Design one pinion that fits all three small motors of the robot: 4,500 a year.

Measure from the motor's flange face. The shaft is 9 mm in diameter, runs from a shoulder at 3 mm to its end at 23 mm, and has a flat 0.5 mm deep between 4 and 13 mm. It has no thread and no keyway. The pinion drives wheels of module 1 with 94, 40 and 30 teeth, at centre distances of 60, 33 and 28 mm. Their teeth lie between 14 and 23 mm.

Motor and pinion go in together through a bore of 30 mm. Peak torque is 3.6 N m, with frequent reversals, in oil or grease.

The three centre distances all lead to 26 teeth of module 1. The tip is then 28 mm, which passes the 30 mm bore.

Reversing loads want hard flanks, so the pinion is turned and hobbed in 16MnCr5, case-hardened, and ground in the bore. At 3.6 N m the teeth see 3.6/0.013 = 277 N, about 90 MPa at the root over 9 mm of face.

With no key or thread on the shaft, retaining compound carries the torque. The bore is 9.02, for a thin film over 20 mm of length: 3,600/4.5/565 mm² = 1.4 MPa. An M4 set screw on the shaft's flat secures it. It sits 8.5 mm from the flange in a plain 20 mm hub, clear of the teeth, and its thread is kept soft during hardening.

The model, in CadQuery:

```python
"""Motor pinion."""

import math
import cadquery as cq

PRESS = 0.02
LEAD_IN = 0.4
BACKLASH = 0.08
SHAFT = 9
MODULE = 1
PINION_TEETH = 26
START, SHOULDER, END = 3, 14, 23
HUB_D = 20
SET_SCREW_D = 4
SET_SCREW_Z = 8.5


def polar(r, angle):
    return r * math.cos(math.radians(angle)), r * math.sin(math.radians(angle))


def tip(module, count):
    return module * (count + 2)


def involute(r, base):
    angle = math.acos(min(base / r, 1))
    return math.tan(angle) - angle


def half_gap(r, module, count, backlash=BACKLASH):
    """Half the angle between two 20 degree involute teeth at a radius."""
    pitch = module * count / 2
    base = pitch * math.cos(math.radians(20))
    return math.degrees(math.pi / 2 / count + backlash / 2 / pitch + involute(r, base) - involute(pitch, base))


def tooth_gaps(m, count, start, end):
    """What the hob takes away."""
    pitch = m * count / 2
    radii = [pitch - 1.25 * m, max(pitch - 0.9 * m, pitch * math.cos(math.radians(20))), pitch + 0.2 * m, pitch + 1.1 * m]

    def flank(k, side):
        return [polar(r, (k + 0.5) * 360 / count + side * half_gap(r, m, count)) for r in radii]

    gaps = cq.Workplane("XY", origin=(0, 0, start)).circle(pitch + 3 * m).moveTo(*flank(0, -1)[3])
    for k in range(count):
        a, b = flank(k, -1), flank(k, 1)
        gaps = (
            gaps.threePointArc(a[2], a[1])
            .lineTo(*a[0])
            .lineTo(*b[0])
            .lineTo(*b[1])
            .threePointArc(b[2], b[3])
        )
        if k < count - 1:
            gaps = gaps.lineTo(*flank(k + 1, -1)[3])
    return gaps.close().extrude(end - start)


bore_r = (SHAFT + PRESS) / 2
hub_r = HUB_D / 2
tip_r = tip(MODULE, PINION_TEETH) / 2

# half section (r, z), with a lead-in chamfer on each corner that stands out
blank = (
    cq.Workplane("XZ")
    .polyline([
        (bore_r + LEAD_IN, START),
        (hub_r - LEAD_IN, START),
        (hub_r, START + LEAD_IN),
        (hub_r, SHOULDER),
        (tip_r - LEAD_IN, SHOULDER),
        (tip_r, SHOULDER + LEAD_IN),
        (tip_r, END - LEAD_IN),
        (tip_r - LEAD_IN, END),
        (bore_r + LEAD_IN, END),
        (bore_r, END - LEAD_IN),
        (bore_r, START + LEAD_IN),
    ])
    .close()
    .revolve(360, (0, 0, 0), (0, 1, 0))
)

# set screw, through one wall of the hub
set_screw = cq.Workplane("YZ", origin=(0, 0, SET_SCREW_Z)).circle(SET_SCREW_D / 2).extrude(hub_r + 1)

result = blank.cut(tooth_gaps(MODULE, PINION_TEETH, SHOULDER, END)).cut(set_screw)
```
